- An open tray that carries 1 kg of wet, heaped bait on a boat's deck and drops it over the side. Two per boat, 400 a year.
- All heights and distances are from its hinge axis, which runs along the boat.
- It sits in a recess 236 mm long at deck level, whose end walls close in by 3°. The deck's top is 42 mm above the axis and the recess floor 16 mm below it. The inboard wall is 81 mm away at deck level; outboard the recess is open.
- It is carried on two hinge blocks, 92 mm to either side of its middle. Their flat tops are 6 mm above the axis, with M3 threads 16 and 25 mm inboard of it.
- It turns outward by 110°. The boat may then lean 9° the other way, and the bait must still slide out.
- Shut, it rests on the deck by its own weight.
- Lake water, sun, sticky bait.

Emptying decides the shape. A wall with ordinary draft would lie too flat when tipped, so the outboard wall leans by 28°. At 110° it slopes by 110 − 62 = 48°, and by 39° with the boat leaning. The other walls have 10°, and inside corner radii of about 5 and 10 mm leave few places for bait to stick.

The tray is 39 mm deep outside, from the block tops to just above the deck. It holds about 0.63 l level, so the full kilogram has to be heaped.

A flange of 250 × 110 mm overlaps the recess by 7 mm at each end and 9 mm inboard. Level, it clears the deck by 1.2 mm; the tray then settles by under 1° until its inner edge lands.

Vacuum-forming in 3 mm high-impact polystyrene gives the whole piece in one step, with a wall of about 1.8 mm. Four 3.4 mm holes in the floor take the screws into the blocks.

The model, in build123d:

```python
"""Hopper. The origin is the middle of the flange's top, with x outboard and z up; the hinge axis runs along y at x = 35, z = -45.

DECK_Z and HINGE_Z are heights in the boat, HINGE_X and TRAY_X distances from its middle.
"""

import math
from build123d import *

def tan(degrees):
    return math.tan(math.radians(degrees))


SIDES = (1, -1)  # toward either end of the tray
DRAFT = 3
HOPPER_WALL = 1.8
CLEAR = {3: 3.4, 4: 4.5}
DECK_Z = 200
HINGE_X = 130
HINGE_Z = 158
FLANGE_L, FLANGE_W, FLANGE_R, TRAY_X = 250, 110, 2, 95
FLANGE_GAP = 1.2  # the level flange swings clear of the deck's shoulders by this much
TRAY_L, TRAY_W, TRAY_DRAFT, TRAY_ROOT_R = 228, 88, 10, 2  # 0.63 l level, about 1 l heaped
CHUTE_X, CHUTE_RAKE = 50, 28  # the outboard wall, from the tray's middle: tipped right out it slopes by 48 degrees, 39 with the other hopper full
BLOCK_Y = 92
BLOCK_R = 6
BLOCK_SCREWS = (-16, -25)
TRAY_DEPTH = DECK_Z + FLANGE_GAP + HOPPER_WALL - HINGE_Z - BLOCK_R


def tray_form(inset, spare=0, table=HOPPER_WALL):
    """The hopper as a solid, mouth at z = 0: the bowl under a table, whose face is the flange's. Bait leaves over the raked wall at +x."""
    face, deep = inset - HOPPER_WALL, TRAY_DEPTH - HOPPER_WALL
    grow = lambda lean: -inset * (1 / math.cos(math.radians(lean)) - tan(lean))
    side, chute = TRAY_W / 2 + grow(TRAY_DRAFT), CHUTE_X + grow(CHUTE_RAKE)
    with BuildPart() as form:
        with BuildSketch(Plane.XY.offset(face)):
            Rectangle(2 * FLANGE_W, TRAY_L + 2 * grow(TRAY_DRAFT))
        extrude(amount=-deep, taper=TRAY_DRAFT)
        with BuildSketch(Plane.XZ):
            Polygon((-side - tan(TRAY_DRAFT), face + 1), (-side + (deep + 1) * tan(TRAY_DRAFT), face - deep - 1),
                    (chute - (deep + 1) * tan(CHUTE_RAKE), face - deep - 1), (chute + tan(CHUTE_RAKE), face + 1), align=None)
        extrude(amount=TRAY_L, both=True, mode=Mode.INTERSECT)
        fillet(form.edges().filter_by(lambda e: e.bounding_box().size.Z > 1), 12 - inset)
        fillet(form.edges().group_by(Axis.Z)[0], 7 - inset)
        with BuildSketch(Plane.XY.offset(face)) as flange:
            Rectangle(FLANGE_W + 2 * spare, FLANGE_L + 2 * spare)
            fillet(flange.vertices(), FLANGE_R + spare)
        extrude(amount=table, taper=-DRAFT if spare else 0)
        root = form.faces().filter_by(Plane.XY).sort_by(Axis.Z)[1].inner_wires()[0]
        fillet(root.edges(), TRAY_ROOT_R + inset)
    return form.part


TRAY_HOLES = [(HINGE_X - TRAY_X + x, s * BLOCK_Y) for s in SIDES for x in BLOCK_SCREWS]

with BuildPart() as hopper:
    add(tray_form(0))
    add(tray_form(HOPPER_WALL), mode=Mode.SUBTRACT)
    with Locations(*[(x, y, -TRAY_DEPTH) for x, y in TRAY_HOLES]):
        Cylinder(CLEAR[3] / 2, 10, mode=Mode.SUBTRACT)

result = hopper.part
```
